We need the middle length of a robot's upper arm, 1,000 a year, to join two finished end pieces and let cables pass inside. The end pieces have spigots of 101.7 mm diameter on one axis, 35 mm long at the shoulder end and 25 mm at the other, and their shoulders stand 242.1 mm apart; a jig holds them to the exact length and angle while they are joined, and this piece must not disturb that. It carries a steady bending moment of 281 N m with peaks of 403 N m, may bend by no more than 0.65 mrad over its length under the steady load, and should stay within 115 mm outside diameter to keep the arm slim, indoors among people.

Stiffness governs here, not strength. A plain round tube is the shape that gives the most of it for its weight, whichever way the arm is bent, and in 6061-T6 it needs only sawing. Carbon fibre would be lighter still, but dearer.

The bore is 102 mm, which leaves 0.15 mm all round the spigots for epoxy. Ordinary extruded tube can miss that bore by more than the gap and jam on the spigots, so the tube must be ordered drawn, with its bore held between 102.0 and 102.4 mm, out-of-roundness included. The widest bore leaves 0.35 mm for a gap-filling epoxy, and on a 110 mm tube raises the bending worked out below only to 0.55 mrad. With a 4 mm wall the tube is 110 mm outside, and bends by 281,000 × 242 / (69,000 × 1.87 million) = 0.53 mrad. A 3 mm wall on the same bore would give 0.72 mrad, over the limit. At the peak the 4 mm tube sees just 12 MPa.

The bond is lightly loaded too: even the 25 mm lap would see 2 MPa if the whole peak reached it.

The length is 241.9 mm, 0.2 mm less than the space between the shoulders. A saw can err by that much in length and squareness, so 241.9 mm is the most that the tube may measure at its longest point, and the cut may fall up to 0.6 mm short. Then the tube never pushes the ends out of the jig's alignment, and its ends need no facing; the laps lose next to nothing.

CAD program (OpenSCAD, mm):

```openscad
// Upper arm tube.

$fn = 180;

UPPER_ARM = 636.1;
LARGE_BRANCH_X = 80;
MEDIUM_BRANCH_X = 65;
UPPER_TUBE = [110, 4];
ROOT_L = 124;
HEAD_L = 125;
TUBE_GAP = 0.2;  // at the far shoulder, so that the jig and not the sawn tube sets an arm's length and angles
UPPER_TUBE_L = UPPER_ARM - LARGE_BRANCH_X - MEDIUM_BRANCH_X - ROOT_L - HEAD_L - TUBE_GAP;

module arm_tube(tube, length) {
    linear_extrude(length)
        difference() {
            circle(tube[0] / 2);
            circle(tube[0] / 2 - tube[1]);
        }
}

arm_tube(UPPER_TUBE, UPPER_TUBE_L);
```
